The front ball bearing of a small servo motor must slide lengthwise in its aluminium bracket without wearing it. The bracket has a 28 H6 bore, 6.9 mm deep from a flat floor. The bearing is 22 mm outside and 6 mm wide, and starts 1.5 mm above that floor; a wave spring, 21.6 mm across, fills the space between and pushes the bearing away from the floor with 20 N. We need the piece that goes between bore and bearing. It carries 141 N across the shaft, at up to 5,000 rpm, and the whole end warms by about 60 K in use. It must never turn or work loose in the bracket. Quantity: 100,000 a year.

A bearing that creeps to and fro would wear a soft aluminium bore, and the bore would also grow away from the steel ring. So I put a plain steel sleeve between them. It is 6.9 mm long and fills the bore's depth.

Outside it is 28.06 mm, a 0.06 mm press. Over 60 K the aluminium outgrows the steel by 28 × 11e-6 × 60 = 0.018 mm, so the sleeve stays tight. The bore is turned to 22.02 mm; pressing the sleeve in closes it by nearly 0.02 mm and leaves a close sliding fit. The wall is 3 mm. Pressure under the bearing is 141 / (22 × 4.9) = 1.3 MPa, which is slight.

Free-cutting steel tube suits it: bore and outside are turned in one chucking, so they run true to each other. Chamfers of 0.3 mm on all four edges lead the sleeve into the bracket and the bearing into the sleeve.

CAD program (CadQuery, mm):

```python
"""Front bearing seat."""

import cadquery as cq

PILOT_H = 2.5
FRONT_L = 12.5
LEAD_IN = 0.3
FRONT_BEARING = (10, 22, 6, 13.8)  # 6900
SEAL = (10, 20, 4)
RECESS_L = 2.2
SEAL_SUNK = 0.7
WEB_T = 1.2
Z_SEAL = SEAL_SUNK - PILOT_H
Z_WASHER = Z_SEAL + SEAL[2] + WEB_T
SEAT_D, SEAT_PRESS, SEAT_PLAY = 28, 0.06, 0.02  # the steel seat in which the front bearing floats; pressing it in takes up most of its play
SEAT_L = FRONT_L - RECESS_L - Z_WASHER


def make_ring(bore, outside, width):
    return cq.Workplane("XY").circle(outside / 2).circle(bore / 2).extrude(width)


seat = (
    make_ring(FRONT_BEARING[1] + SEAT_PLAY, SEAT_D + SEAT_PRESS, SEAT_L)
    .edges("%CIRCLE")
    .chamfer(LEAD_IN)
)

result = seat
```
